- Two rear links carry a loader's lift arms, one on each side. This part ties them together so that they swing as one.
- Each link is a pair of 10 mm steel plates. Measured from the machine's middle, their inner faces lie at 475 and 575 mm on both sides.
- The tie crosses the links 40 mm behind and 335 mm above their lower pivots, with the links leaning 17 degrees forward.
- Side loads on the tool put up to 4 kN across the upper pivots, 528 mm from the lower ones. The two links share it.
- If one arm leads the other, allow 1 kN m of twist.
- Outdoors, painted, never taken apart.
- Needed: 10 a year.

Twist and bending come together here, from any direction, so a round tube suits best. Each link passes on up to 2 kN x 528 mm = 1.06 kN m of bending.

A stock tube of 76.1 x 5 mm in S355 has a section modulus of 18.6 cm3. That gives 57 MPa in bending, and 1 kN m of twist adds 27 MPa of shear. Over the 950 mm between the inner plates the same twist turns it by about half a degree.

It runs through all four plates, so it also joins the two plates of each link into a frame. Stock tube may be 1% over size, or 76.9 mm, and holes of 76.5 mm would then be too tight by 0.4 mm. So I have asked the link plates' designer for holes of 77.3 mm; the welds bridge the gap, which is 1 mm a side at most. The outer faces are 1,170 mm apart. I saw the tube to 1,186 mm, which leaves 8 mm proud at each end for a fillet weld. There is nothing else to machine.

CAD program (build123d, mm):

```python
"""Torque tube. z runs along it, across the machine, from one sawn end; the machine's middle is at z = 593."""

from functools import cache
from build123d import *

PLATE = 10
LINK_OUT = 575
TORQUE_TUBE = (76.1, 5)
TORQUE_LONG = 2 * (LINK_OUT + PLATE + 8)


@cache
def make_sleeve(outer, bore, length):
    """A plain round tube that stands on z = 0."""
    with BuildPart() as sleeve:
        with BuildSketch():
            Circle(outer / 2)
            Circle(bore / 2, mode=Mode.SUBTRACT)
        extrude(amount=length)
    return sleeve.part


result = make_sleeve(TORQUE_TUBE[0], TORQUE_TUBE[0] - 2 * TORQUE_TUBE[1], TORQUE_LONG)
```
